The radiator of a small excavator draws its air through the right rear corner of the body, and this part is the wall there. Take the centre of the rounded deck corner as datum.

The deck's edge has a radius of 480 mm and the hood's edge 460 mm. The wall stands on the deck, and the hood's underside is 550 mm above it. It ends at the firewall, 132 mm ahead of the datum, and at a baffle whose face is 185 mm to the right of it. It is welded to all three.

The fan moves 0.7 m³/s. Keep the speed through the openings below 6 m/s, and keep branches out. It gets rain, dust and the odd knock. 400 a year.

At 6 m/s the air needs 0.117 m² of opening. I use 30 upright slots of 20 × 240 mm, which give 0.142 m² and 4.9 m/s. Slots this narrow stop branches.

The wall is one strip of 3 mm DC01, 550 mm high. Slots are cut in the flat, and the strip is then folded. Four bends, with their corners on the hood's 460 mm radius, take it round the corner in flat facets. A rolled curve would kink at each column of slots, because only 70 mm of the 550 mm height is solid there, while the bars between the columns would stay nearly flat.

Each long facet carries three or four columns at 32 mm pitch. The nearest slot edge stays about 22 mm from a bend, so the folds run through solid metal. Two rows with a 20 mm bridge between them keep the bars short. A 25 mm rim remains at top and bottom, and the lower one takes the weld to the deck.

The part in FreeCAD (millimetres):

```python
"""Inlet grille. The fan draws its air through the right rear corner.

From the datum, x runs to the rear and y to the right; z = 0 is at half the wall's height, 275 mm above the deck.
"""

from math import atan2, cos, degrees, radians, sin
import FreeCAD as App
import Part
from FreeCAD import Vector

DECK_Z = 630
TAIL_AT = (680, 240)
TAIL_R = 500
WALL_X = 540
WALL_T = 8
HOOD_Z = 1180
BAFFLE_Y = 417
HOOD_R = TAIL_R - 40
HOOD_T = 3
VENT_W = 20
VENT_PITCH = 32

WIDTH = HOOD_Z - DECK_Z
FRONT_X = WALL_X + WALL_T - TAIL_AT[0]
FOOT_Y = BAFFLE_Y + WALL_T - TAIL_AT[1]


def polar(r, angle):
    return r * cos(radians(angle)), r * sin(radians(angle))


folds = [polar(HOOD_R, a) for a in (30, 50, 70, 90)]


def outline(x, y):
    """The area under the hood, forward to x and down to y."""
    corners = [(folds[0][0], y), *folds, (x, HOOD_R), (x, y), (folds[0][0], y)]
    return Part.Face(Part.makePolygon([Vector(px, py, -WIDTH / 2) for px, py in corners]))


def extrude_folded(face, radius):
    """Extrude over the full width and round the upright edges at the folds."""
    solid = face.extrude(Vector(0, 0, WIDTH))
    box = solid.BoundBox
    edges = [
        e
        for e in solid.Edges
        if e.BoundBox.ZLength > 1
        and e.BoundBox.XMin > box.XMin + 1
        and e.BoundBox.YMin > box.YMin + 1
    ]
    return solid.makeFillet(radius, edges)


# The bent sheet: the inside runs out past both ends
inside = extrude_folded(
    outline(FRONT_X - 2 * HOOD_T, FOOT_Y - 2 * HOOD_T).makeOffset2D(-HOOD_T), HOOD_T
)
result = extrude_folded(outline(FRONT_X, FOOT_Y), 2 * HOOD_T).cut(inside)

# Two rows of slots, centred on each flat
slot = Part.makeBox(VENT_W, 4 * HOOD_T, 240, Vector(-VENT_W / 2, -2 * HOOD_T, -120))
slot = slot.makeFillet(
    8, [e for e in slot.Edges if e.BoundBox.XLength < 1 and e.BoundBox.ZLength < 1]
)
slots = []
for a, b, count in zip(folds, [*folds[1:], (FRONT_X, HOOD_R)], (4, 4, 4, 3)):
    dx, dy = b[0] - a[0], b[1] - a[1]
    flat = App.Placement(
        Vector((a[0] + b[0]) / 2, (a[1] + b[1]) / 2, 0),
        App.Rotation(Vector(0, 0, 1), degrees(atan2(dy, dx))),
    )
    for i in range(count):
        for z in (-130, 130):
            at = Vector((i - (count - 1) / 2) * VENT_PITCH, 0, z)
            vent = slot.copy()
            vent.Placement = flat.multiply(App.Placement(at, App.Rotation()))
            slots.append(vent)
result = result.cut(slots)

Part.show(result)
```
